- Keeps an upright pivot pin from dropping or working upward as a hose boom swings on it.
- Datum: the pin's axis, x rearward. The pin is 29.95 across, weighs 0.5 kg and ends flush with the top of an 8 mm bracket plate. Its hole there is 30.2.
- The pin's top has an M10 thread on its axis. The bracket has an M8 thread at x −45.
- Room on the bracket: another plate begins at x −58, and a stop peg sweeps past no nearer than 38 from the axis, on the rear side only, at x over 20.
- The boom's weight rests on the bracket, not on this part.
- Sludge and corrosive liquor; opened with spanners.
- 30 a year.

The pin needs something that it can hang from and that can't turn with it. A flat link does both: one bolt holds it to the pin and a second, 45 away, to the bracket.

Over the pin it is a disc of 44 diameter. That laps the 30.2 hole by about 7 all round, so the pin can't pull it through, and it stays well inside the peg's sweep. The other end points forward, where the peg never comes. It is rounded to a radius of 12 and stops at x −57, 1 short of the next plate. Straight edges join the two. The holes are 11 and 9, clearance for the M10 and M8 bolts.

It carries little more than the pin's weight and some friction, so 4 mm is ample. Flat and small, it is laser-cut from 316 sheet, the same grade as a pin and bracket in this liquor would need.

The model, in build123d:

```python
"""Keeper."""

import math
from functools import cache
from build123d import *

CLEAR = {3: 3.4, 4: 4.5, 5: 5.5, 6: 6.6, 8: 9, 10: 11, 12: 13.5, 16: 17.5}
KEEPER_T = 4
KEEPER_X = -45


def wrapped(*circles):
    """The face inside a taut line that runs anticlockwise round circles (x, y, radius); a negative radius is a hollow, none a corner."""
    circles = [(Vector(c[0], c[1]), c[2] if len(c) > 2 else 0) for c in circles]
    normals = []
    for (a, ra), (b, rb) in zip(circles, circles[1:] + circles[:1]):
        normals.append(math.atan2((b - a).Y, (b - a).X) - math.acos((ra - rb) / (b - a).length))
    touch = lambda k, angle: circles[k][0] + Vector(math.cos(angle), math.sin(angle)) * circles[k][1]
    edges = []
    for k, (_, radius) in enumerate(circles):
        before, after = normals[k - 1], normals[k]
        if radius:
            turn = (after - before) % math.tau - (math.tau if radius < 0 else 0)
            edges.append(Edge.make_three_point_arc(touch(k, before), touch(k, before + turn / 2), touch(k, after)))
        edges.append(Edge.make_line(touch(k, after), touch((k + 1) % len(circles), after)))
    return Face(Wire(edges))


def holes(diameter, *centres):
    with Locations(*centres):
        Circle(diameter / 2, mode=Mode.SUBTRACT)


@cache
def make_keeper():
    with BuildPart() as keeper:
        with BuildSketch():
            add(wrapped((KEEPER_X, 0, 12), (0, 0, 22)))
            holes(CLEAR[10], (0, 0))
            holes(CLEAR[8], (KEEPER_X, 0))
        extrude(amount=KEEPER_T)
    return keeper.part


result = make_keeper()
```
